A magnet rotor needs its iron core, built up from 100 identical pieces to a length of 300 mm. Each piece sits on a ground shaft seat of 50.05 mm with a keyway 8 wide and 3.3 deep.

Six rows of arc magnets, 42 wide with an inside radius of 43, are bonded round the core. Their field is nearly steady in the iron; about 0.3 T crosses the air gap at 52 mm radius. Three M5 tie rods run through the core on a 70 circle, one opposite the keyway and the others 120° either side of it.

The whole core passes 105 Nm to the shaft in both directions and turns at up to 3000 rpm. We use 200,000 pieces a year.

One hundred pieces in 300 mm makes each 3 mm thick. Thin insulated sheet would pay only if the field alternated; here it is nearly steady, so plain DC01 does. At 200,000 a year one compound die cuts bore, holes and outline together, which keeps them true to each other.

The outside is 86 mm, to match the magnets. The bore is 50 mm and presses on the seat by 0.05. A nib 7.9 wide and 3 high enters the keyway. Each piece passes 1.05 Nm, or 45 N at the nib: under 2 MPa in shear, even without help from the press fit.

The ring is 18 mm wide. Half a pole's flux, about 0.3 T over 21 mm, needs only some 0.5 T beside a tie rod hole. The three holes are 5.5 mm, so the rods slide through the finished stack.

The model, in CadQuery:

```python
"""Rotor lamination."""

import cadquery as cq

CLEAR = {2.5: 2.9, 3: 3.4, 4: 4.5, 5: 5.5, 8: 9}
CORE_D, CORE_SEAT, ROTOR_SHEET = 86, 50, 3
NIB_W, NIB_H = 8, 3
TIE_CIRCLE = 70
TIES = 3

nib = (
    cq.Workplane("XY")
    .center(0, CORE_SEAT / 2)
    .rect(NIB_W - 0.1, 2 * NIB_H)
    .extrude(ROTOR_SHEET)
)

lamination = (
    cq.Workplane("XY")
    .circle(CORE_D / 2)
    .circle(CORE_SEAT / 2)
    .extrude(ROTOR_SHEET)
    .union(nib)
    .faces(">Z")
    .workplane(origin=(0, 0, 0))
    .polarArray(TIE_CIRCLE / 2, 30, 360, TIES)
    .hole(CLEAR[5])
)

result = lamination
```
